An aluminium piston must be kept from rubbing on the hard anodised 25 mm bore of its air cylinder. The ring that does this sits in a groove 22 mm across at its floor and 4.2 mm wide. To get there it passes over the piston's 24.4 mm rim, by hand.

It also guides the rod. The other bearing is a bush 10 mm long with 0.05 mm of play, its middle 40.6 mm ahead of the ring at full stroke. The ring must bear before the rod cocks in that bush. The side load on the ring is then 60 N.

Speed is up to 0.7 m/s, in grease, at 0 to 60 °C. A separate seal holds the air. Quantity: 20,000 a year.

Acetal slides well on an anodised bore and springs back after being opened over the rim. It is injection moulded, with an even wall of 1.45 mm.

The ring is 24.9 mm outside, which leaves 0.1 mm of play. It touches at a tilt of 0.05 / 40.6 = 1.2 mrad, while the rod cocks in its bush only at 0.05 / 10 = 5 mrad. Its width of 4 mm fits the groove with 0.2 mm to spare. The load spreads to 60 / (4 x 24.9) = 0.6 MPa.

One split, 2 mm wide, lets the ring open for fitting. It also takes up growth in heat: from 20 to 60 °C a closed ring would grow about 0.11 mm in diameter and use up most of its play. Air may pass through the split, since the ring does not seal.

The part in FreeCAD (millimetres):

```python
"""Wear ring."""

import FreeCAD as App
import Part
from FreeCAD import Vector

WEAR_GROOVE_D = 22
WEAR_D, WEAR_W, WEAR_SPLIT = 24.9, 4, 2  # bears on the bore before the rod can cock in its bush

base = Vector(0, 0, -WEAR_W / 2)
ring = Part.makeCylinder(WEAR_D / 2, WEAR_W, base)
ring = ring.cut(Part.makeCylinder(WEAR_GROOVE_D / 2, WEAR_W, base))

split = Part.makeBox(WEAR_D / 2, WEAR_SPLIT, WEAR_W, Vector(WEAR_D / 4, -WEAR_SPLIT / 2, -WEAR_W / 2))
ring = ring.cut(split)

result = ring.removeSplitter()
Part.show(result)
```
